A robot arm's two largest joints need 3,000 load-bearing shells a year, IP54, for 430 N m peak, each joining a drive on the z axis to a link on the x axis. From the axes' crossing, the shell holds a 142 mm reducer at z = −80 to −36 and a 4 mm shield behind it, by twelve M5 on a 132 mm circle; a 115 mm stator at −24.5 to 0.5 with 6.5 mm windings beyond each end, turned by a 2 mm pin at 0° and z = −4.5 so that its leads leave at −12°, radius 50; a 52 × 7 mm bearing from 8.5 with a 1.5 mm spring; an 8 mm brake pin at radius 41 and 180°, guided from z = 11 to 19 and kept in by an M3 shoulder screw 6.5 mm from its axis; and six M3 standoffs at z = 16, radius 64, from 30° on, for a circuit board and cap. The board's heat arrives on 48 × 12 mm at y = −48, z = 29, the link's 136 mm spigot enters 12.5 mm deep at x = 93 with twelve radial M5 and a 3 mm dowel on its +z side, wires pass to it, and the 150 mm neighbour turns at z = −83, its 145 mm collar reaching in to z = −80.

The shell is a T of two cylinders, 150 mm across like its neighbour, which leaves 4 mm of wall round the reducer, and 3.5 mm where the branch's hollow lies against it. It is cast in A356 in a metal die. The hollow is wider in the branch than at its socket, so a sand core forms it.

Reducer, stator and bearing must share one axis. Their bores shrink in steps from the output side, so one clamping cuts them all, and 30° lead-ins guide the parts in. The reducer's screws enter an 8 mm deck. Behind it a 4.5 mm sleeve holds the stator, braced on the deck by eleven 4 mm ribs. Seven of them tie it to the outer wall; four, at 30° and 60° to either side of the branch, end free in its mouth. The way between them stays free for wires, and a window in the bulkhead lets the motor's leads through.

The cap's seat slopes at 21°. It clears the branch on one side and drops to the bulkhead's level on the other, which opens the brake and board to the fitter's hands. A raised boss meets the board's heat pad. Powder coating covers the outside.

The part in build123d (millimetres):

```python
"""Large housing."""

from dataclasses import dataclass
from functools import cache
from math import cos, pi, radians, sin, tan
from build123d import *

SHOULDER_OFFSET = 176
CLEAR = {3: 3.4, 4: 4.5, 5: 5.5, 6: 6.6, 8: 8.5}
SUNK_HEAD = 2.24  # ISO 10642, in thread diameters
SUNK_BY = 0.25  # a countersunk head lies under its round seat
BEARING_W = 7
WAVE_H = 1.5  # wave spring as fitted
CORD_CHAMFER = 1.35
LEAD_IN = 0.5
BOND = 0.08  # glue line of a stator
RIM_SLOPE = 21  # the cap's seat rises toward the branch
RIM_OVER = 1.5  # its highest point over the branch
BRANCH_STEP = 0.3  # the branch is this much slimmer than the barrel, a side
BAND_T = 1.5
RUN_GAP = 1.2  # between two housings
COLLAR_H = 3
COLLAR_IN = 2.5  # the output flange's collar, inside the housing's skin
PILOT_H = 2
SEAT_LEADS, SEAT_LEAD_ANGLE = (0, 0.5, 0.5, 0, 0.8, 0), 30  # lead-ins of the housing's bores
SHIELD_LIP = 1.5
STATOR_PIN, STATOR_PIN_L, STATOR_PIN_IN, STATOR_PIN_DROP = 2, 6, 1, 5  # it turns the stator's leads to their window
LEAD_ANGLE = -12  # that window, from the branch toward the motor's plug
CLOCK_PIN = 3
CLOCK_PIN_L = 8
CLOCK_SUNK = 0.3
CLOCK_RISE = 2.5
BULKHEAD = 10.5
DECK = 8  # the ring that the gear is screwed to
SLEEVE_WALL = 4.5
RIB_T = 4
POST_D = 9
POST_DROP = 3  # board posts under the bulkhead's top
POST_DEPTH = 9
BOARD_STANDOFF = 15
BOARD_T = 1.6
SINK_H = 10
WASHER_T = 0.8
STAR_T = 1.5
HUB_PILOT = 3
SHAFT_PROUD = 1
DISC_T = 0.6
LINE_PITCH = 25.4 / 180  # the optical sensor reads 180 lines an inch
SHIM_T = 0.5  # picked from 0.2 to 0.8 for the optical sensor's gap once the brake is set
RING_HUB = 5
TUBE_FLAT = 0.5
PIN_D = 8
PIN_DEPTH = 8
PIN_ANGLE = 180
KEEPER_THREAD = 7
KEEPER_OFF, KEEPER_ANGLE, SPOT_FACE = 6.5, 120, 8
OPTICAL_SENSOR = (5, 6, 1.6)
COVER_T = 1.5
STOCK = 1.2  # machining stock on castings


@dataclass(frozen=True)
class Size:
    """One size of joint. z runs along its axis from the output to the cap; the branch leaves along +x at z = 0."""

    name: str
    d: float  # housing
    out: float  # to the face of the next link
    port: float  # to the face of the branch
    top: float  # to the cap's crown
    band: float  # width of the rubber band
    blend: float  # between barrel and branch
    cap_lean: float  # the cap's tall side leans in
    cap_edge: float  # radius of the cap's edge
    post_r: float  # circle of the cap screws
    post_angles: tuple
    wall: float
    spigot: float
    ring: tuple  # radial screws: count, thread, length
    gear: int  # frame size of the strain wave gear
    gear_d: float
    gear_l: float
    race_l: float  # outer race with the flexspline's brim
    spline_d: float
    wave_w: float
    fixed: tuple  # screws of the outer race: count, thread, length, circle
    driven: tuple  # screws of the output flange, likewise
    shield_t: float
    stator: tuple  # outside, stack, inside, height of an end winding
    poles: tuple  # slots, magnets
    leads: tuple  # circle of the three motor leads, width of their window, its reach inside them
    rotor_bore: float
    journal: float
    nose: float  # shaft in the wave generator
    tail: float  # shaft in the brake, and its thread
    flats: float  # across the tail's flats, which key the friction washers
    bore: float
    seals: tuple  # outside of the motor seal and of the nose seal
    snap: tuple  # snap rings of the fixed bearing: thickness, width, depth of the groove
    tube: tuple  # cable tube: outside, bore, spigot
    tube_bearing: tuple  # bore, outside
    bush: tuple  # in the tube's mouth: bore, outside, length, flange, lead-in
    washer_d: float
    disc_spring: tuple  # thickness, free and fitted height
    star_arm: tuple  # the star wheel's arms: width at the tip, taper of each flank, radius at the root
    pin_r: float  # to the brake pin
    sink: tuple  # boss under the bridges: length, width
    grommets: tuple  # sizes for the wires through the cable tube and for those through the branch
    entry_angle: float  # where the second of them sits
    plugs: tuple  # middles of the board's sockets for those two sets of wires and for the motor
    fine_plugs: tuple  # those of them that take the finer wires beyond the elbow
    window: tuple  # the cover plate's opening for them: its two ends along y and its outer edge
    standoffs: tuple  # board to cover plate, cover plate to cap
    ribs: tuple

    r = property(lambda j: j.d / 2)
    seat_r = property(lambda j: j.r - BAND_T)
    collar_r = property(lambda j: j.r - COLLAR_IN)
    pitch_r = property(lambda j: round(j.gear * 1.27, 1))
    pilot_r = property(lambda j: round(j.pitch_r + 1.2))
    bearing_r = property(lambda j: j.journal / 2 + 6)
    bearing = property(lambda j: (j.journal, 2 * j.bearing_r))
    faced_r = property(lambda j: j.pin_r + 0.5)
    cover_r = property(lambda j: j.r - j.wall - 1.5)
    sleeve_r = property(lambda j: j.stator[0] / 2 + SLEEVE_WALL)
    lead_r = property(lambda j: (j.stator[0] + j.stator[2]) / 4 - 0.3)
    disc_r = property(lambda j: j.tail / 2 + 7)
    track_r = property(lambda j: j.disc_r - 2)
    lines = property(lambda j: 4 * round(2 * pi * j.track_r / LINE_PITCH / 4))
    flat_r = property(lambda j: j.tube_bearing[0] / 2 - TUBE_FLAT)
    notch_r = property(lambda j: j.seat_r - CLOCK_SUNK - CLOCK_PIN_L)
    magnet_r = property(lambda j: j.tube[0] / 2 + 7)
    board_r = property(lambda j: j.post_r + 4.5)
    board_flat = property(lambda j: j.board_r - 9)
    ring_z = property(lambda j: j.band / 2 - 0.3)
    end_z = property(lambda j: RUN_GAP - j.out)
    rim_z = property(lambda j: j.r + RIM_OVER - j.r * tan(radians(RIM_SLOPE)))
    face_z = property(lambda j: LEAD_IN - j.out - j.band)
    dish_z = property(lambda j: j.face_z + j.driven[1] + 0.5)
    gear_z = property(lambda j: COLLAR_H - j.out)
    brim_z = property(lambda j: j.gear_z + j.gear_l)
    wave_z = property(lambda j: j.gear_z + PILOT_H + 1)
    deck_z = property(lambda j: j.brim_z + j.shield_t)
    front_z = property(lambda j: j.deck_z - SHIELD_LIP - BEARING_W)
    snap_z = property(lambda j: j.front_z - j.snap[0])
    stack_z = property(lambda j: j.deck_z + 1 + j.stator[3])
    stack_top = property(lambda j: j.stack_z + j.stator[1])
    rear_z = property(lambda j: j.stack_top + j.stator[3] + 1.5)
    can_z = property(lambda j: j.rear_z + BULKHEAD)
    post_z = property(lambda j: j.can_z - POST_DROP)
    brake_z = property(lambda j: j.can_z + 0.7)
    spring_z = property(lambda j: j.brake_z + 2 * WASHER_T + STAR_T)
    hub_z = property(lambda j: j.spring_z + j.disc_spring[2])
    shim_z = property(lambda j: j.board_z - OPTICAL_SENSOR[2] - 1.5 - DISC_T - SHIM_T)
    hub_l = property(lambda j: j.shim_z + HUB_PILOT - j.hub_z)
    shaft_top = property(lambda j: j.shim_z + SHAFT_PROUD)
    board_z = property(lambda j: j.post_z + BOARD_STANDOFF)
    board_top = property(lambda j: j.board_z + BOARD_T)
    tube_top = property(lambda j: j.board_top + 3 + RING_HUB)
    cover_z = property(lambda j: j.board_top + j.standoffs[0])
    boss_z = property(lambda j: j.cover_z + COVER_T + j.standoffs[1])


LARGE = Size("Large", d=150, out=83, port=SHOULDER_OFFSET - 83, top=89, band=13, blend=4, cap_lean=6, cap_edge=7, post_r=64, post_angles=(30, 90, 150, 210, 270, 330),
             wall=4.5, spigot=136, ring=(12, 5, 16), gear=32, gear_d=142, gear_l=44, race_l=28, spline_d=110, wave_w=16, fixed=(12, 5, 40, 132), driven=(12, 5, 20, 98), shield_t=4,
             stator=(115, 25, 87, 6.5), poles=(24, 28), leads=(3.5, 12, 5), rotor_bore=72, journal=40, nose=35, tail=36, flats=34, bore=25, seals=(55, 45), snap=(1.5, 2.3, 0.5),
             tube=(22, 17, 20), tube_bearing=(20, 27), bush=(16, 18, 12, 24, 0.8), washer_d=48, disc_spring=(1.2, 2, 1.55), star_arm=(3, 12, 6), pin_r=41, sink=(48, 12),
             grommets=("Large", "Large"), entry_angle=0, plugs=((31, 0), (44, 10), (50.5, -18.6)), fine_plugs=(), window=(-27, 28, 55), standoffs=(20, 25),
             ribs=(30, 60, 90, 120, 150, 180, 210, 240, 270, 300, 330))
UP = (Align.CENTER, Align.CENTER, Align.MIN)
DOWN = (Align.CENTER, Align.CENTER, Align.MAX)


def polar(r, angle, z=0):
    return (r * cos(radians(angle)), r * sin(radians(angle)), z)


def spaced(count, start=0.5):
    """Angles of evenly spaced holes; the first lies start steps from +x."""
    return [(k + start) * 360 / count for k in range(count)]


def turned(*corners):
    """A solid of revolution about z through corners (r, z); a third number chamfers the corner, or rounds it if negative."""
    with BuildPart() as body:
        with BuildSketch(Plane.XZ) as half:
            with BuildLine():
                Polyline(*[c[:2] for c in corners], close=True)
            make_face()
            for r, z, size in (c for c in corners if len(c) == 3):
                corner = half.vertices().sort_by_distance((r, z, 0))[0]
                if size > 0:
                    chamfer(corner, size)
                else:
                    fillet(corner, -size)
        revolve(axis=Axis.Z)
    return body.part


def radial(r, z, count):
    """Places round the z axis whose own z points outward."""
    return [Rot(0, 0, a) * Pos(r, 0, z) * Rot(0, 90, 0) for a in spaced(count)]


def ring_places(j):
    """Heads of the radial screws of a socket whose face is z = 0 and whose bore runs down."""
    return radial(j.seat_r - SUNK_BY, -j.ring_z, j.ring[0])


def sunk_hole(d, depth):
    """Clearance for a countersunk screw whose head's face is z = 0."""
    head, shank = SUNK_HEAD * d / 2, CLEAR[d] / 2
    return turned((0, SUNK_BY + 0.1), (head + SUNK_BY + 0.1, SUNK_BY + 0.1), (shank, shank - head), (shank, -depth), (0, -depth))


def clock_place(j):
    """The mouth of the dowel's hole in a socket, on its -x side between two screws."""
    return Pos(-j.seat_r, 0, CLOCK_RISE - j.band) * Rot(0, -90, 0)


@cache
def socket_cut(j):
    """What is machined off a socket: its face, the bore for the spigot, the band's seat and the radial holes."""
    bore, far = j.spigot / 2, j.r + 3
    with BuildPart() as cut:
        add(turned((0, 8), (far, 8), (far, -j.band), (j.seat_r, -j.band), (j.seat_r, 0), (bore, 0, CORD_CHAMFER), (bore, -j.band), (0, -j.band)))
        with Locations(*ring_places(j)):
            add(sunk_hole(j.ring[1], j.seat_r - bore + 1))
        with Locations(clock_place(j)):
            Cylinder(CLOCK_PIN / 2, CLOCK_PIN_L, align=DOWN)
    return cut.part


def port_place(j):
    """The socket at the end of a housing's branch."""
    return Pos(j.port, 0, 0) * Rot(0, 90, 0)


def rim_plane(j, lift=0):
    return Plane((0, 0, j.rim_z), x_dir=(cos(radians(RIM_SLOPE)), 0, sin(radians(RIM_SLOPE))), z_dir=(-sin(radians(RIM_SLOPE)), 0, cos(radians(RIM_SLOPE)))).offset(lift)


def post_places(j, z=0):
    return [Pos(polar(j.post_r, a, z)) for a in j.post_angles]


def gear_angles(j):
    """The gear's screws stand between the ribs."""
    return [a + j.ribs[0] for a in spaced(j.fixed[0])]


def housing_skin(j, stock=0):
    """The T of barrel and branch, cut off aslant for the cap."""
    with BuildPart() as skin:
        Cylinder(j.r, 2 * j.d, rotation=(0, 0, 180))
        with BuildSketch(Plane.YZ):
            Circle(j.r - BRANCH_STEP)
        extrude(amount=j.port + stock)
        fillet([e for e in skin.edges() if e.geom_type not in (GeomType.LINE, GeomType.CIRCLE)], j.blend)
        split(bisect_by=Plane.XY.offset(j.end_z - stock), keep=Keep.TOP)
        split(bisect_by=rim_plane(j, stock), keep=Keep.BOTTOM)
    return skin.part


def gear_steps(j):
    """The housing's bores from the output side, each as radius and the z of its floor: collar, gear, stator, end winding, rear bearing, shaft."""
    return [(j.collar_r + 0.5, j.gear_z + 0.6), (j.gear_d / 2, j.deck_z), (j.stator[0] / 2 + BOND / 2, j.stack_top), (j.stator[0] / 2 - 1, j.rear_z),
            (j.bearing_r, j.rear_z + BEARING_W + WAVE_H), (j.bearing_r - 3, j.can_z + 3 * STOCK)]


def gear_room(j, stock=0, past=3):
    """Those bores as one solid; with stock, as cored."""
    corners, z = [(0, j.end_z - past)], j.end_z - past
    for (r, floor), lead in zip(gear_steps(j), SEAT_LEADS):
        rounded = (-1.5,) if stock and j.stack_top != floor < j.can_z else ()
        mouth = [(r + lead, z), (r, z + lead / tan(radians(SEAT_LEAD_ANGLE)))] if lead and not stock else [(r - stock, z)]
        corners += [*mouth, (r - stock, floor - stock, *rounded)]
        z = floor - stock
    return turned(*corners, (0, z))


def sink_place(j, z):
    return Pos(0, -j.faced_r - 0.5 - j.sink[1] / 2, z)


def board_room(j, past=3):
    """The cast hollow under the cap and in the branch, round the motor's sleeve with its ribs, posts, heat boss and the window for the leads."""
    inner, branch, neck, floor = j.r - j.wall, j.r - j.wall - 2 * BRANCH_STEP, j.spigot / 2 - STOCK, j.deck_z + DECK
    with BuildPart() as room:
        with Locations((0, 0, floor)):
            Cylinder(inner, 2 * j.d, rotation=(0, 0, 180), align=UP)
        split(bisect_by=rim_plane(j, past), keep=Keep.BOTTOM)
        add(port_place(j) * turned((0, past), (neck, past), (neck, -j.band - 0.5), (branch, -j.band - 2.5), (branch, 2 - j.port), (0, 2 - j.port)))
        with Locations(Rot(0, 0, LEAD_ANGLE)):
            add(turned((0, -j.d), (j.r - 0.5, -j.d), (j.r - 0.5, floor + 0.01, -2), (j.sleeve_r, floor + 0.01, -3), (j.sleeve_r, j.can_z + STOCK), (0, j.can_z + STOCK)), mode=Mode.SUBTRACT)
        with BuildSketch(Plane.XY.offset(floor - 2)):
            with Locations(*[Rot(0, 0, a) for a in j.ribs]):
                Rectangle(inner + 0.8, RIB_T, align=(Align.MIN, Align.CENTER))
        extrude(amount=j.post_z - floor, mode=Mode.SUBTRACT)
        with BuildSketch(Plane.XY.offset(floor - 2)):
            with Locations(*[Rot(0, 0, a) * Pos(j.post_r + 3, 0) for a in j.post_angles]):
                SlotCenterToCenter(6 if j.post_r - j.sleeve_r > POST_D else 18, POST_D)
            Circle(inner + 0.9, mode=Mode.INTERSECT)
        extrude(amount=j.post_z + STOCK - floor + 2, mode=Mode.SUBTRACT)
        with BuildSketch(Plane(sink_place(j, j.can_z))):
            RectangleRounded(*j.sink, 3)
        extrude(amount=SINK_H + STOCK, mode=Mode.SUBTRACT)
        with BuildSketch(Plane.XY.offset(j.rear_z - 2 * STOCK)):
            with Locations(Rot(0, 0, LEAD_ANGLE) * Pos(j.lead_r - j.leads[2], 0)):
                RectangleRounded(j.sleeve_r + 3 - j.lead_r + j.leads[2], j.leads[1], 3, align=(Align.MIN, Align.CENTER))
        extrude(amount=BULKHEAD + 4 * STOCK)
    return room.part


def pin_place(j, z):
    return Pos(polar(j.pin_r, PIN_ANGLE, z))


def keeper_place(j):
    return pin_place(j, j.can_z) * Pos(polar(KEEPER_OFF, KEEPER_ANGLE))


def stator_pin_place(j):
    """The inner end of the pin that clocks the stator."""
    return Pos(j.stator[0] / 2 - STATOR_PIN_IN, 0, j.stack_top - STATOR_PIN_DROP) * Rot(0, 90, 0)


def gear_screw_places(j, z=0):
    return [Pos(polar(j.fixed[3] / 2, a, z)) for a in gear_angles(j)]


j = LARGE

with BuildPart() as case:
    add(housing_skin(j))
    add(board_room(j), mode=Mode.SUBTRACT)
    add(gear_room(j), mode=Mode.SUBTRACT)
    add(port_place(j) * socket_cut(j), mode=Mode.SUBTRACT)
    with Locations((0, 0, j.can_z)):
        Cylinder(j.faced_r, 2 * STOCK, align=UP, mode=Mode.SUBTRACT)
    with Locations(sink_place(j, j.can_z + SINK_H)):
        Box(j.sink[0] + 1, j.sink[1] + 1, 2 * STOCK, align=UP, mode=Mode.SUBTRACT)
    with Locations(keeper_place(j)):
        Cylinder(SPOT_FACE / 2, 2 * STOCK, align=UP, mode=Mode.SUBTRACT)
        Cylinder(3 / 2, KEEPER_THREAD + 1.6, align=DOWN, mode=Mode.SUBTRACT)
    with Locations(stator_pin_place(j)):
        Cylinder(STATOR_PIN / 2, STATOR_PIN_L, align=UP, mode=Mode.SUBTRACT)
    with Locations(*post_places(j, j.post_z)):
        Cylinder(SPOT_FACE / 2, POST_DROP + STOCK, align=UP, mode=Mode.SUBTRACT)
        Cylinder(3 / 2, POST_DEPTH, align=DOWN, mode=Mode.SUBTRACT)
    with Locations(*gear_screw_places(j, j.deck_z)):
        Cylinder(j.fixed[1] / 2, DECK + 3, align=UP, mode=Mode.SUBTRACT)
    with Locations(pin_place(j, j.can_z + 2 * STOCK)):
        Cylinder(PIN_D / 2, PIN_DEPTH + 2 * STOCK, align=DOWN, mode=Mode.SUBTRACT)

result = case.part
```
